In the track frame of a small robot, a coil spring presses each wheel's swing arm down. This part holds the spring's upper end.

- It sits between two frame plates that must stay 25.4 mm apart where an M8 bolt clamps them. The bolt's axis is the datum.
- The spring is 22 mm across. Its end lies 14 mm below the datum, midway between the plates, and pushes upward with 310 N at rest and up to 700 N over a bump.
- One plate, 6.35 mm thick, has two 6.2 mm holes, level with the bolt and 13 mm to each side, to hold the part before the bolt is in.
- Other frame parts begin 26 mm above the datum.
- Mud and water get in.

80 a year are needed.

One block can be both spacer and spring seat. It is sawn to 40 mm from 1 x 1¼ inch aluminium flat bar (25.4 x 31.75 mm) and milled to 30 mm high, so the bar's own thickness sets the gap and those faces need no machining.

The underside has a round recess, 22.5 mm wide and 3 mm deep. It keeps the 22 mm spring from creeping sideways, and still leaves 1.4 mm of wall at each plate. Above its floor there are 9.5 mm of solid metal below the 9 mm bolt hole, plenty for 700 N.

During assembly the spring is already compressed, and a single bolt hole would let the block turn or jump out. Two 6 mm dowels are therefore pressed 7 mm deep into one face. Being 12 mm long, they stand out 5 mm and drop into the plate. The top ends 13 mm above the bolt, clear of the parts there.

CAD program (build123d, mm):

```python
"""Spring seat. The origin is the middle of the underside, with y up and z across the gap; the bolt's axis lies at y = 17."""

from collections import namedtuple
from build123d import *

DOWEL_GRIP = 0.01
PITCH = {2: 0.4, 2.5: 0.45, 3: 0.5, 4: 0.7, 5: 0.8, 6: 1, 8: 1.25, 12: 1.75}
CLEAR = {2: 2.4, 2.5: 2.9, 3: 3.4, 4: 4.5, 5: 5.5, 6: 6.6, 8: 9}
DRILL_POINT = 0.3  # in diameters
TRACK_BAND = 10
TRACK_LUG = 12
ROAD_D = 100
ROAD_FIRST, ROAD_PITCH = -246, 196
ROAD = [(ROAD_FIRST + k * ROAD_PITCH, TRACK_LUG + TRACK_BAND + ROAD_D / 2) for k in range(4)]
FRAME_GAP = 25.4
SEAT_BOLT_Z = 190
ARM_REACH = 75
ARM_DROP = 40
ARM_PAD = -3
ARM_WAYS = (-1, 1, 1, 1)  # the first arm leads, the others trail
PIVOTS = [(y - way * ARM_REACH, z + ARM_DROP) for (y, z), way in zip(ROAD, ARM_WAYS)]
SPRING_D = 22
SPRING_FITTED = 67
SEAT_L, SEAT_H, SEAT_RECESS, SEAT_DOWELS, SEAT_DOWEL_DEPTH = 40, 30, 3, 26, 7
SEAT_Z = PIVOTS[0][1] + ARM_PAD + SPRING_FITTED - SEAT_RECESS
CUT = Mode.SUBTRACT
Y = Vector(0, 1, 0)
Z = Vector(0, 0, 1)
Bore = namedtuple("Bore", "at along d depth kind", defaults=["through"])  # kind: through, blind, flat, reamed, reamed blind, tapped, tapped through


def block(x0, x1, y0, y1, z0, z1, mode=Mode.ADD):
    with Locations(((x0 + x1) / 2, (y0 + y1) / 2, (z0 + z1) / 2)):
        Box(abs(x1 - x0), abs(y1 - y0), abs(z1 - z0), mode=mode)


def drill(holes):
    """Cuts the holes. A blind thread has its core hole three pitches deeper."""
    tools = []
    for hole in holes:
        plane = Plane(hole.at, z_dir=hole.along)
        tools.append(Solid.make_cylinder(hole.d / 2, hole.depth, plane))
        if hole.kind == "blind":
            tools.append(Solid.make_cone(hole.d / 2, 0, DRILL_POINT * hole.d, plane.offset(hole.depth)))
        if hole.kind == "tapped":
            tools.append(Solid.make_cylinder((hole.d - PITCH[hole.d]) / 2, 3 * PITCH[hole.d], plane.offset(hole.depth)))
    add(tools, mode=CUT)


SEAT_HOLES = [Bore((0, 0, 0), Y, SPRING_D + 0.5, SEAT_RECESS, "flat"), Bore((0, SEAT_BOLT_Z - SEAT_Z, FRAME_GAP / 2), -Z, CLEAR[8], FRAME_GAP)]
SEAT_HOLES += [Bore((side * SEAT_DOWELS / 2, SEAT_BOLT_Z - SEAT_Z, -FRAME_GAP / 2), Z, 6 - DOWEL_GRIP, SEAT_DOWEL_DEPTH, "reamed blind") for side in (-1, 1)]

with BuildPart() as seat:
    block(-SEAT_L / 2, SEAT_L / 2, 0, SEAT_H, -FRAME_GAP / 2, FRAME_GAP / 2)
    drill(SEAT_HOLES)

result = seat.part
```
